This piece closes the top, sides and back of a switch's two-port QSFP cage (ports 8.9 mm high, 19 apart; -40 to 85 °C; 100,000 a year). From the cage's middle, front and floor underside (x, y, z), it enters 1.05 holes at x ±19, y 7.4/16.4/25.4/34.4/45.6 and x ±17, y 55.1, in a board at z -0.35; meets a 0.25 floor whose side tabs (y 21.1/30.1) catch at z 3.4; takes a 0.3 divider's tabs, 2/3/4 long, through the roof at y 5.5/27.5/47.1 and one behind at z 0.25–2.25; flange pegs 1.2 wide at y 2.35 (roof x ±5.1, sides z 4.6); and per port a sink pad 13.9 wide, y 12.05–42.6, and a clip held at x ±4, y 5.6 above and x ±2.8, z 4.5 behind (both x from the port's middle). Modules 18.35 wide latch at y 12.85, z 2.2–4.7 (62.5 N) and stop 29.9 behind (60 N).

One sheet has to be wall, latch spring and board fixing, so I take hard nickel silver, 0.25 thick, which yields at 550 MPa and needs no plating. At this volume it comes from a progressive die. The side walls fold first, then the rear wall, whose two ears wrap them and catch on barbs.

Each latch is a flap cut from the side wall, 2.5 high and reaching 0.7 into the port. As a pinned strut 6.65 long it bears about 98 N against 62.5 N.

The stop is a roof tab 10 wide, bent down 1.4 at the rear of the pad's window. That window is 14.2 wide, which leaves the pad 0.15 a side.

Twelve pins, 1.15 wide with open eyes, squeeze into the holes, and their shoulders rest on the board. Eight feet divide the gap under the rear wall into slots at most 2.7 wide. Barbs and hooks lanced from the sheet hold floor and clips without extra pieces.

CAD program (FreeCAD, mm):

```python
"""Shell."""

import FreeCAD as App
import Part
from FreeCAD import Vector
from math import cos, radians, sin, sqrt, tan

PITCH = 19
PORT_H = 8.9
PORT_X, SIDES = (-PITCH / 2, PITCH / 2), (-1, 1)
T, R = 0.25, 0.25  # cage sheet and its inside bend radius
DIVIDER_T = 0.3  # heavier strip, so that its narrow flaps don't buckle under a pull on the module
WALL_X, ROOF_Z = PITCH, PORT_H + 2 * T  # middle of a side wall, top of the roof
FRONT_Y, REAR_Y = 0.75, 55.25
PLAY, CORNER = 0.05, 0.15  # round a tab in its slot; punched corners
FLAP_ROOT_Y, FLAP_BEND_Y, FLAP_TIP_Y, FLAP_SLIT = 6.2, 6.9, 12.85, 0.25
FLAP_IN = 0.7  # bites 0.5 on a centred module and 0.3 on one at the far wall; 460 MPa when flush, since the wall round its root gives too
LATCH_Z, LATCH_H = 3.45, 2.5  # the band in which every flap meets the module's pocket and release ramp
STOP_Y, STOP_W, STOP_DROP = FLAP_TIP_Y + 29.9, 10, 1.4
WINDOW_W, WINDOW_Y = 14.2, 11.9  # roof window for the sink's pad
PIN_Y, REAR_PIN_X = (7.4, 16.4, 25.4, 34.4, 45.6), 17
STANDOFF, TAIL, SHOULDER_W = DIVIDER_T + PLAY, 2.2, 3  # the tabs folded under the floor clear the board
PIN_W, PIN_L, EYE_W, EYE_L = 1.15, 2.6, 0.55, 1.6  # the eye runs on past all that is wider than the hole
REAR_FEET = 8
REAR_FOOT_PITCH = 3.5
TAB_Y = (21.1, 30.1)
TAB_W = 3.8
FOOT_W = 1.2
TAB_CATCH_Z = 3.4
EAR_Z, EAR_STEP_Z, EAR_Y, EAR_STEP_Y = (1.1, 8.7), 4.3, 50.7, 53.9
EAR_CATCH_Y, EAR_CATCH_Z, EAR_GAP = 51.7, 2.7, 0.03
BARB_W, BARB_L, BARB_RISE, BARB_WINDOW = 1.3, 1.3, 15, 1.7
ROOF_TABS = ((5.5, 2, 1), (27.5, 3, -1), (47.1, 4, 1))
FOLD_R = 0.25
REAR_TAB_H = 2
FLANGE_D = 2
LUG_X = 5.1
LUG_Z = 4.6
PEG_W, PEG_L = 1.4, 0.7  # slots in roof and side walls, into which a peg cast under each lug snaps
PEG_Y = FLANGE_D + PEG_L / 2
HOOK_X, HOOK_Y, HOOK_W, HOOK_L, HOOK_H = 4, 5.6, 1.8, 1.2, 0.5  # lanced from the roof, through windows in the clip's front end
LEG_BARB_X = 2.8
LEG_CATCH_Z = 4.5

YZ = App.Rotation(Vector(1, 1, 1), 120)  # turns a flat sheet's x to y and its y to z
XZ = App.Rotation(Vector(1, 0, 0), 90)  # turns a flat sheet's y to z


def placed(shape, place):
    """A copy of the shape, moved by a placement."""
    shape = shape.copy()
    shape.Placement = place * shape.Placement
    return shape


def mirrored(shape):
    """The shape's twin on the other side of x = 0."""
    return shape.mirror(Vector(0, 0, 0), Vector(1, 0, 0))


def uprights(solid):
    """The solid's edges along z."""
    return [e for e in solid.Edges if abs(e.tangentAt(e.FirstParameter).z) > 0.9]


def strip(points, radius=R):
    """Section of a bent strip in the XY plane, from the corners of its middle line and its inside radius."""
    points = [Vector(*point) for point in points]
    ways = [(b - a).normalize() for a, b in zip(points, points[1:])]
    bend = radius + T / 2
    middle = [(points[0], ways[0])]
    for corner, before, after in zip(points[1:], ways, ways[1:]):
        half = before.getAngle(after) / 2
        setback = bend * tan(half)
        inward = (after - before).normalize()
        middle += [
            (corner - before * setback, before),
            (corner + inward * (bend / cos(half) - bend), (before + after).normalize()),
            (corner + after * setback, after),
        ]
    middle.append((points[-1], ways[-1]))
    left, right = [[p + Vector(-way.y, way.x, 0) * (s * T / 2) for p, way in middle] for s in (1, -1)]

    outline = []
    for side, across in ((left, right[-1]), (right[::-1], left[0])):
        for n in range(0, len(side), 3):  # lines and bends take turns
            if n:
                outline.append(Part.Arc(side[n - 2], side[n - 1], side[n]))
            outline.append(Part.LineSegment(side[n], side[n + 1]))
        outline.append(Part.LineSegment(side[-1], across))
    return Part.Face(Part.Wire([curve.toShape() for curve in outline]))


def band(points, width):
    """A bent strip whose middle line runs through points (y, z), centred on x = 0."""
    section = placed(strip(points), App.Placement(Vector(-width / 2, 0, 0), YZ))
    return section.extrude(Vector(width, 0, 0))


def punched(places, width, length, thickness, corner=CORNER):
    """Rectangular plates with round corners, centred on places."""
    plate = Part.makeBox(width, length, thickness, Vector(-width / 2, -length / 2, -thickness / 2))
    plate = plate.makeFillet(corner, uprights(plate))
    return [plate.translated(Vector(*place)) for place in places]


def lanced(sheet, places, width, length, line):
    """The sheet with a tongue raised at each place: a placement at its root, y along the tongue, z the way it rises."""
    tongue = band([(-T, 0), (0, 0), *line], width)
    opening = Part.makeBox(width, length, T, Vector(-width / 2, 0, -T / 2))
    sheet = sheet.cut([placed(opening, place) for place in places])
    return sheet.fuse([placed(tongue, place) for place in places])


def oval(width, length):
    """An elliptical face, longer in y than in x."""
    ellipse = Part.Ellipse(Vector(0, length / 2, 0), Vector(-width / 2, 0, 0), Vector(0, 0, 0))
    return Part.Face(Part.Wire(ellipse.toShape()))


def board_pins(places, feet):
    """Eye-of-needle pins with their shoulders, and plain feet, under a wall's edge."""
    eye = oval(PIN_W, PIN_L).cut(oval(EYE_W, EYE_L)).Faces[0]
    eyes = [eye.translated(Vector(u, PIN_L / 2 - TAIL - STANDOFF, 0)) for u in places]
    shoulders = punched([(u, 0.5 - STANDOFF) for u in places], SHOULDER_W, 1, T, R)
    plain = punched([(u, FOOT_W / 2 - STANDOFF) for u in feet], FOOT_W, FOOT_W, T)
    pins = [face.extrude(Vector(0, 0, s * T / 2)) for face in eyes for s in SIDES]
    return pins + shoulders + plain


def tab_slots(tabs, bottom, height):
    """Slots for the divider's tabs, with room for the bend on the side that each is folded to."""
    width = DIVIDER_T + FOLD_R + PLAY
    slots = []
    for y, length, side in tabs:
        corner = Vector(side * (FOLD_R - PLAY) / 2 - width / 2, y - length / 2 - PLAY, bottom)
        slots.append(Part.makeBox(width, length + 2 * PLAY, height, corner))
    return slots


def flap_window():
    """The opening that a flap stands in, to one thickness past its tip. The slits beside its root end round."""
    start, end, r = FLAP_ROOT_Y + FLAP_SLIT / 2, FLAP_TIP_Y + T, FLAP_SLIT / 2
    bottom, top = LATCH_Z - LATCH_H / 2, LATCH_Z + LATCH_H / 2
    root_bottom, root_top = Vector(start, bottom, 0), Vector(start, top, 0)
    slit_bottom, slit_top = Vector(start, bottom - FLAP_SLIT, 0), Vector(start, top + FLAP_SLIT, 0)
    end_bottom, end_top = Vector(end, bottom - FLAP_SLIT, 0), Vector(end, top + FLAP_SLIT, 0)
    outline = [
        Part.LineSegment(root_bottom, root_top),
        Part.Arc(root_top, Vector(start - r, top + r, 0), slit_top),
        Part.LineSegment(slit_top, end_top),
        Part.LineSegment(end_top, end_bottom),
        Part.LineSegment(end_bottom, slit_bottom),
        Part.Arc(slit_bottom, Vector(start - r, bottom - r, 0), root_bottom),
    ]
    face = Part.Face(Part.Wire([curve.toShape() for curve in outline]))
    window = face.translated(Vector(0, 0, -T)).extrude(Vector(0, 0, 2 * T))
    return window.makeFillet(CORNER, [e for e in uprights(window) if e.CenterOfMass.x > FLAP_TIP_Y])


def flap():
    """The latch flap in the right wall, pointing rearward and into the port."""
    line = [(WALL_X, FLAP_ROOT_Y + FLAP_SLIT / 2), (WALL_X, FLAP_BEND_Y), (WALL_X - FLAP_IN, FLAP_TIP_Y)]
    section = strip(line, 2 * R).translated(Vector(0, 0, LATCH_Z - LATCH_H / 2))
    return section.extrude(Vector(0, 0, LATCH_H))


def tongue_place(root, along, rise):
    """Placement at a tongue's root, from the ways in which it points and rises."""
    along, rise = Vector(*along), Vector(*rise)
    return App.Placement(Vector(*root), App.Rotation(along.cross(rise), along, rise))


def barb_places():
    """Roots of the shell's barbs for floor, ears and clips."""
    return ([tongue_place((s * WALL_X, y, TAB_CATCH_Z - BARB_L), (0, 0, 1), (s, 0, 0)) for s in SIDES for y in TAB_Y]
            + [tongue_place((s * WALL_X, EAR_CATCH_Y + BARB_L, EAR_CATCH_Z), (0, -1, 0), (s, 0, 0)) for s in SIDES]
            + [tongue_place((x + s * LEG_BARB_X, REAR_Y - T / 2, LEG_CATCH_Z + BARB_L), (0, 0, -1), (0, 1, 0)) for x in PORT_X for s in SIDES])


def hook_places():
    return [tongue_place((x + s * HOOK_X, HOOK_Y, ROOF_Z - T / 2), (0, -1, 0), (0, 0, 1)) for x in PORT_X for s in SIDES]


def ears():
    """The rear wall's ears, which wrap the side walls."""
    x, rear = WALL_X + T + EAR_GAP, REAR_Y - T / 2
    step = punched([(EAR_STEP_Y - ROOF_Z / 2, EAR_STEP_Z + ROOF_Z / 2)], ROOF_Z, ROOF_Z, 2 * T, R)
    catch = punched([(EAR_CATCH_Y - PLAY + BARB_WINDOW / 2, EAR_CATCH_Z)], BARB_WINDOW, BARB_WINDOW, 2 * T)
    section = strip([(REAR_PIN_X, rear), (x, rear), (x, EAR_Y)]).translated(Vector(0, 0, EAR_Z[0]))
    ear = section.extrude(Vector(0, 0, EAR_Z[1] - EAR_Z[0]))
    ear = ear.cut([placed(tool, App.Placement(Vector(x, 0, 0), YZ)) for tool in step + catch])
    return [ear, mirrored(ear)]


def folded_shell():
    """The shell without its barbs and hooks."""
    roof, rear, stop = ROOF_Z - T / 2, REAR_Y - T / 2, STOP_Y + T / 2
    wall_end, wall_top = REAR_Y - 2 * T - R, ROOF_Z - T - R

    # roof and side walls
    section = strip([(-WALL_X, wall_top - 1), (-WALL_X, roof), (WALL_X, roof), (WALL_X, wall_top - 1)])
    section = placed(section, App.Placement(Vector(0, FRONT_Y, 0), XZ))
    shell = section.extrude(Vector(0, wall_end - FRONT_Y, 0))
    side = Part.makeBox(wall_end - FRONT_Y, wall_top - T, T, Vector(FRONT_Y, T, -T / 2))
    side = side.cut(punched([(y, T) for y in TAB_Y], TAB_W + 1, 2 * R, 2 * T))
    side = side.fuse(board_pins(PIN_Y, TAB_Y))
    side = side.cut([flap_window()] + punched([(PEG_Y, LUG_Z)], PEG_L, PEG_W, 2 * T))
    side = placed(side, App.Placement(Vector(WALL_X, 0, 0), YZ)).fuse(flap())
    shell = shell.fuse([side, mirrored(side)])

    # rear wall, with a pin at each end, a row of feet between them and a notch for the divider's tab
    feet = [(n - (REAR_FEET - 1) / 2) * REAR_FOOT_PITCH for n in range(REAR_FEET)]
    pins = board_pins([s * REAR_PIN_X for s in SIDES], feet)
    pins = [placed(pin, App.Placement(Vector(0, rear, 0), XZ)) for pin in pins]
    wall = band([(wall_end - 1, roof), (rear, roof), (rear, T)], 2 * REAR_PIN_X + SHOULDER_W)
    shell = shell.fuse([wall] + pins + ears())
    shell = shell.cut(tab_slots([(rear, T, 1)], T, REAR_TAB_H + PLAY))

    # windows for the pads; slots for divider and flange; the modules' stops
    window_l = STOP_Y + 2 * T + R - WINDOW_Y
    windows = punched([(x, WINDOW_Y + window_l / 2) for x in PORT_X], WINDOW_W, window_l, 2 * T, R)
    pegs = punched([(s * LUG_X, PEG_Y) for s in SIDES], PEG_W, PEG_L, 2 * T)
    openings = [tool.translated(Vector(0, 0, roof)) for tool in windows + pegs]
    shell = shell.cut(openings + tab_slots(ROOF_TABS, roof - T, 2 * T))
    tongue = band([(stop + 1, roof), (stop, roof), (stop, ROOF_Z - T - STOP_DROP)], STOP_W)
    return shell.fuse([tongue.translated(Vector(x, 0, 0)) for x in PORT_X])


barb = [(BARB_L * cos(radians(BARB_RISE)), BARB_L * sin(radians(BARB_RISE)))]
hook = [(HOOK_H, HOOK_H), (HOOK_L - HOOK_H * (sqrt(2) - 1), HOOK_H)]
barbed = lanced(folded_shell(), barb_places(), BARB_W, BARB_L, barb)

result = lanced(barbed, hook_places(), HOOK_W, HOOK_L, hook).removeSplitter()
Part.show(result)
```
